The trailing wheel of a 7.3 kg robotic mower needs a stem that swivels freely and falls 8 mm when the tail is lifted, taking a sensor magnet with it. Heights count from the ground.

Two bearings of 8 mm bore and 5 mm width guide it upright, from 106 and 129 mm. The wheel is 79 mm across and 42 mm wide, and trails 22 mm behind the swivel axis. It runs on two more such bearings, whose outer faces are 27 mm apart. Each loaded bearing face gets a 0.5 mm shim and a 1.6 mm washer. At the stem's free end a push-on clip for 8 mm shafts holds the wheel, under a hub cap whose inside is 19 mm from the wheel's middle. On top go a 5 mm spacer and a 5 mm ring magnet of 5.2 mm bore. The spacer stops the fall on the upper bearing. The chassis floor above the wheel is at 100 mm. At worst the whole mower rests on this wheel, 72 N, in mud and water. 100,000 a year.

A fork would need several joined pieces. One bent rod does the same from one side of the wheel. Stock 5/16 inch stainless rod, 7.94 mm, slips into the 8 mm bearings without turning or plating.

Three bends of 12 mm radius take it out over the wheel at 88 mm height, down beside it and through its hub. It clears the tread by 5 mm, the wheel's side by 11 mm and the floor by 8 mm.

The highest stress is in the leg beside the wheel: 72 N x 36 mm over a section modulus of 49 mm³ is 53 MPa, far below yield.

Shoulders would mean turning, so two 2.5 mm cross holes take spring pins, just beyond shim and washer. The top ends at 142 mm, 8 mm above the upper bearing, which sets the drop. It is tapped M5 to hold spacer and magnet.

CAD program (FreeCAD, mm):

```python
"""Caster stem."""

import math
import FreeCAD as App
import Part
from FreeCAD import Vector

CASTER_R = 39.5
TRAIL = 22
STEM_D = 25.4 * 5 / 16
STEM_BEND = 12
STEM_SIDE = 36
STEM_ARM = 88
SWIVEL_BEARINGS, WHEEL_BEARING_Z, BEARING_WIDE, SHIM = (106, 129), 8.5, 5, 0.5
CASTER_DROP = 8
STEM_THREAD = (5, 8)
STEM_TOP = SWIVEL_BEARINGS[1] + BEARING_WIDE + CASTER_DROP
SPRING_PIN = (2.5, 14)  # ISO 8752
PIN_OFF = SHIM + 1.6 + SPRING_PIN[0] / 2  # from a bearing's face, over shim and washer, to the pin that is the stem's shoulder
STEM_PINS = (SWIVEL_BEARINGS[0] - PIN_OFF, -WHEEL_BEARING_Z - BEARING_WIDE - PIN_OFF)  # the upright's height, the axle's y


def stem_path():
    """The caster's stem from its top: down, out over the wheel, down beside it, and through it."""
    return [Vector(0, 0, STEM_TOP), Vector(0, 0, STEM_ARM), Vector(-TRAIL, -STEM_SIDE, STEM_ARM), Vector(-TRAIL, -STEM_SIDE, CASTER_R), Vector(-TRAIL, 18.5, CASTER_R)]


def bent_wire(points, radius):
    """An open wire through points, with its right-angled corners rounded."""
    edges, start = [], points[0]
    for before, p, after in zip(points, points[1:], points[2:]):
        a, b = (before - p).normalize(), (after - p).normalize()
        bend_start, bend_end = p + a * radius, p + b * radius
        middle = p + (a + b) * (radius * (1 - math.sqrt(0.5)))
        edges.append(Part.LineSegment(start, bend_start).toShape())
        edges.append(Part.Arc(bend_start, middle, bend_end).toShape())
        start = bend_end
    edges.append(Part.LineSegment(start, points[-1]).toShape())
    return Part.Wire(edges)


profile = Part.Wire([Part.makeCircle(STEM_D / 2, Vector(0, 0, STEM_TOP))])
stem = bent_wire(stem_path(), STEM_BEND).makePipeShell([profile], True, False)

(d, deep), (z, y) = STEM_THREAD, STEM_PINS
upright_pin = Part.makeCylinder(SPRING_PIN[0] / 2, 2 * STEM_D, Vector(0, -STEM_D, z), Vector(0, 1, 0))
axle_pin = Part.makeCylinder(SPRING_PIN[0] / 2, 2 * STEM_D, Vector(-TRAIL - STEM_D, y, CASTER_R), Vector(1, 0, 0))

# the threaded hole and the drill's point below it
hole = [(0, STEM_TOP), (d / 2, STEM_TOP), (d / 2, STEM_TOP - deep), (2.1, STEM_TOP - deep), (2.1, STEM_TOP - deep - 2), (0, STEM_TOP - deep - 3.25), (0, STEM_TOP)]
thread = Part.Face(Part.makePolygon([Vector(r, 0, h) for r, h in hole])).revolve(Vector(0, 0, 0), Vector(0, 0, 1), 360)

result = stem.cut(upright_pin).cut(axle_pin).cut(thread)
Part.show(result)
```
